- Rotor shaft of a servo motor, up to 4800 rpm. Stations run rearward from the flange face.
- Output end: 24 k6, from -50 to 0, plain, M8 centre thread.
- Seal sleeve 0 to 15, bearing 15 to 30 and brake hub 30 to 67, all of 25 bore; the hub has an 8 × 7 × 25 key.
- Rotor core 90 to 180 with a 3 mm ring at each end, bore 34; tongue 5.8 wide, 2.3 high.
- Bearing 20 × 14 from 197, with a circlip behind it.
- Signal rotors of 16 bore, 223 to 259: a set screw at 228, a 5 mm key at 252.5 in line with the core's tongue, and an M5 end screw.
- Loads: 810 N across at -25, 130 N along, 32 N m peak, 12 N m from the brake.
- 5,000 a year.

Everything has to slide on from one end or the other, so the diameters fall both ways from a 39 mm collar at 67 to 87. Forward they go 25 and 24; rearward 34, 26, 20 and 16. The collar backs the brake hub, and through it the bearing and sleeve.

The bearings stand 181.5 apart, so the belt puts 212 N on the rear one. At the brake's keyway that bends the shaft with 35 N m, or 28 MPa in the 25 section less the 4 mm slot. C45 carries that without hardening.

It is turned from bar against a centre, and the seats are ground. Reliefs at the hub's, rear bearing's and tail's shoulders let the wheel run out, so the parts seat square. The 26 step behind the core gives the rear bearing a 3 mm shoulder.

All three keyways lie on one side, which ties the position signal to the magnets.

The model, in FreeCAD:

```python
"""Shaft."""

import FreeCAD as App
import Part
from FreeCAD import Vector
from math import radians, tan

LEAD_IN = 0.5
FRONT_BEARING = (25, 33.6, 52, 15)
REAR_BEARING, REAR_BEARING_Z = (20, 28.6, 47, 14), 197
SEAT_GRIP = 0.01
CLIP_GROOVE_W = 1.3
REAR_CLIP_D = 19
PRESS = 0.04  # interference of the pressed rotor parts
BRAKE_END_Z = 67
KEY_W = 8
KEY_L = 25
KEY_DEPTH = 4
KEY_Z = 50
SHEET, SHEETS, STACK_Z = 0.5, 180, 90
STACK = SHEET * SHEETS
CORE_KEYWAY_W = 6
CORE_KEYWAY_DEPTH = 2.5
CORE_KEYWAY_Z = 90.3
BALANCE_T = 3
END_D, END_L, END_CHAMFER = 24, 50, 1
CENTRE_MOUTH, CENTRE_BORE, CENTRE_BORE_L, CENTRE_THREAD, CENTRE_THREAD_L, CENTRE_DEPTH = 12.2, 8.4, 6, 8, 19, 25
COLLAR_D, CORE_SEAT_D, SHOULDER_D, RELIEF = 39, 34, 26, 0.25
STUB_D, STUB_Z, TAIL_Z, FLAT_DEPTH, FLAT_L = 16, 223, 259, 1, 8
TAIL_THREAD, TAIL_THREAD_L, TAIL_DEPTH, TAIL_MOUTH = 5, 12, 16, 7
TAIL_KEY_W, TAIL_KEY_L, TAIL_KEY_DEPTH, TAIL_KEY_Z = 5, 10, 3, 252.5  # DIN 6885 A, in line with the keyway of the core
PLUG_Z = 228


def slope(angle):
    return tan(radians(angle))


def drill_point(d):
    return d / 2 / slope(70)


def revolved(corners):
    """The round piece with the half section (radius, z)."""
    points = [Vector(r, 0, z) for r, z in corners]
    face = Part.Face(Part.makePolygon(points + points[:1]))
    return face.revolve(Vector(0, 0, 0), Vector(0, 0, 1), 360)


def ring(bore, outside, start, end):
    a, b = bore / 2, outside / 2
    return revolved([(a, start), (b, start), (b, end), (a, end)])


def blind_hole(d, depth, thread=0, thread_depth=0):
    """A drilled hole along -z, tapped to thread_depth if a thread is given."""
    mouth = [(thread / 2, 0), (thread / 2, -thread_depth), (d / 2, -thread_depth)] if thread else [(d / 2, 0)]
    return revolved([(0, 0), *mouth, (d / 2, -depth), (0, -depth - drill_point(d))])


def countersink(d, z, direction):
    """A 60 degree countersink with its mouth at z."""
    return Part.makeCone(d / 2, 0, d / 2 / slope(30), Vector(0, 0, z), Vector(0, 0, direction))


def keyway(x, start, end, width, depth):
    """A round-ended slot along z, cut to depth on either side of x."""
    r = width / 2
    x0, low, high = x - depth, start + r, end - r
    a, b = Vector(x0, -r, low), Vector(x0, -r, high)
    c, d = Vector(x0, r, high), Vector(x0, r, low)
    wire = Part.Wire([
        Part.LineSegment(a, b).toShape(),
        Part.Arc(b, Vector(x0, 0, end), c).toShape(),
        Part.LineSegment(c, d).toShape(),
        Part.Arc(d, Vector(x0, 0, start), a).toShape(),
    ])
    return Part.Face(wire).extrude(Vector(2 * depth, 0, 0))


def shaft_steps():
    """The shaft from its tip to its tail: diameter, from, to."""
    core_from, core_to = STACK_Z - BALANCE_T, STACK_Z + STACK + BALANCE_T + 1
    return [(END_D + SEAT_GRIP, -END_L, 0), (FRONT_BEARING[0] + SEAT_GRIP, 0, BRAKE_END_Z), (COLLAR_D, BRAKE_END_Z, core_from), (CORE_SEAT_D + PRESS, core_from, core_to),
            (SHOULDER_D, core_to, REAR_BEARING_Z), (REAR_BEARING[0] + SEAT_GRIP, REAR_BEARING_Z, STUB_Z), (STUB_D - 0.02, STUB_Z, TAIL_Z)]


def shaft_grooves():
    """Root diameter and start of the circlip groove, and of the reliefs at three ground shoulders."""
    return [(FRONT_BEARING[0] - 2 * RELIEF, BRAKE_END_Z - CLIP_GROOVE_W),
            (REAR_BEARING[0] - 2 * RELIEF, REAR_BEARING_Z), (REAR_CLIP_D, REAR_BEARING_Z + REAR_BEARING[3]), (STUB_D - 2 * RELIEF, STUB_Z)]


def shaft_contour(steps):
    """The shaft's outline (radius, z), with a lead-in on every step."""
    points = []
    for k, (d, start, end) in enumerate(steps):
        before, after = steps[k - 1][0] if k else 0, steps[k + 1][0] if k + 1 < len(steps) else 0
        edge = LEAD_IN if k else END_CHAMFER
        points += [(d / 2 - edge, start), (d / 2, start + edge)] if before < d else [(d / 2, start)]
        points += [(d / 2, end - edge), (d / 2 - edge, end)] if after < d else [(d / 2, end)]
    return [p for k, p in enumerate(points)
            if not k or abs(p[0] - points[k - 1][0]) + abs(p[1] - points[k - 1][1]) > 1e-6]


shaft = revolved([(0, -END_L), *shaft_contour(shaft_steps()), (0, TAIL_Z)])

cuts = []
for hole in (blind_hole(6.8, CENTRE_DEPTH, CENTRE_THREAD, CENTRE_THREAD_L), blind_hole(CENTRE_BORE, CENTRE_BORE_L)):
    hole.Placement = App.Placement(Vector(0, 0, -END_L), App.Rotation(Vector(1, 0, 0), 180))
    cuts.append(hole)
cuts.append(countersink(CENTRE_MOUTH, -END_L, 1))

# Grooves, the keyways of brake, core and position rotor, the set screw's flat and the tail thread
for d, start in shaft_grooves():
    cuts.append(ring(d, CORE_SEAT_D, start, start + CLIP_GROOVE_W))
cuts.append(keyway(-FRONT_BEARING[0] / 2, KEY_Z - KEY_L / 2, KEY_Z + KEY_L / 2, KEY_W, KEY_DEPTH))
cuts.append(keyway(-CORE_SEAT_D / 2, CORE_KEYWAY_Z - CORE_KEYWAY_W / 2,
                   CORE_KEYWAY_Z + STACK + 2 * BALANCE_T + CORE_KEYWAY_W / 2, CORE_KEYWAY_W, CORE_KEYWAY_DEPTH))
cuts.append(keyway(-STUB_D / 2, TAIL_KEY_Z - TAIL_KEY_L / 2, TAIL_KEY_Z + TAIL_KEY_L / 2, TAIL_KEY_W, TAIL_KEY_DEPTH))
cuts.append(Part.makeBox(FLAT_DEPTH, STUB_D, FLAT_L, Vector(-STUB_D / 2, -STUB_D / 2, PLUG_Z - FLAT_L / 2)))
cuts.append(blind_hole(4.2, TAIL_DEPTH, TAIL_THREAD, TAIL_THREAD_L).translated(Vector(0, 0, TAIL_Z)))
cuts.append(countersink(TAIL_MOUTH, TAIL_Z, -1))

for tool in cuts:
    shaft = shaft.cut(tool)

result = shaft.removeSplitter()
Part.show(result)
```
